- Inner skin of a padded sleeve that protects a lamp tower while its robot travels.
- Datum: the tower's axis, at the ledge on which the sleeve stands.
- Around it: a foam pad, 338 mm inside diameter and 990 mm high, bonded on.
- Inside it: eight upright 10 mm rods, whose outer sides lie at radius 165.5. The sleeve slides down over them.
- Two switch rollers near the top must be pushed outward-to-inward by its inner face, so that face has to keep its radius.
- The sleeve closes with a lengthwise zip that takes 4 degrees of the circumference. Under low ceilings it is unzipped and unwrapped from the side.
- It is taken off and refitted several times a day, and wiped with disinfectant.
- 400 a year.

Foam alone would snag on the rods and sag away from the switch rollers. The liner must be smooth and stiff enough to stand up as a tube, yet open wide by hand.

PET sheet of 1.5 mm does both. Opened out flat from its 168 mm radius, it strains by 1.5 / 336 = 0.45 %, well within its elastic range, so it springs back round. It also stands up to disinfectant.

The outside radius is 169 mm, to fit the foam. That puts the inner face at 167.5 mm, with 2 mm to spare over the rods. A much thicker sheet would use up that play and be harder to unwrap.

The sheet is cut flat, 990 mm high, and rolled warm over a drum so that it keeps its curve and doesn't pull at the zip. It covers 356 degrees and leaves a gap of about 12 mm for the zip. There are no holes or folds to catch on the rods.

CAD program (CadQuery, mm):

```python
"""Sleeve liner."""

import cadquery as cq

SLEEVE_D, SLEEVE_L = 360, 990
CLOTH_T = 1
PAD_T = 10
LINER_T = 1.5
ZIP_SPAN = 4


def wrap(outside, thickness, span):
    """A layer that starts on the x axis and runs round the tower."""
    return (
        cq.Workplane("XZ")
        .moveTo(outside - thickness, 0)
        .rect(thickness, SLEEVE_L, centered=False)
        .revolve(span, (0, 0, 0), (0, 1, 0))
    )


SLEEVE_LINER = (SLEEVE_D / 2 - CLOTH_T - PAD_T, LINER_T, 360 - ZIP_SPAN)

result = wrap(*SLEEVE_LINER)
```
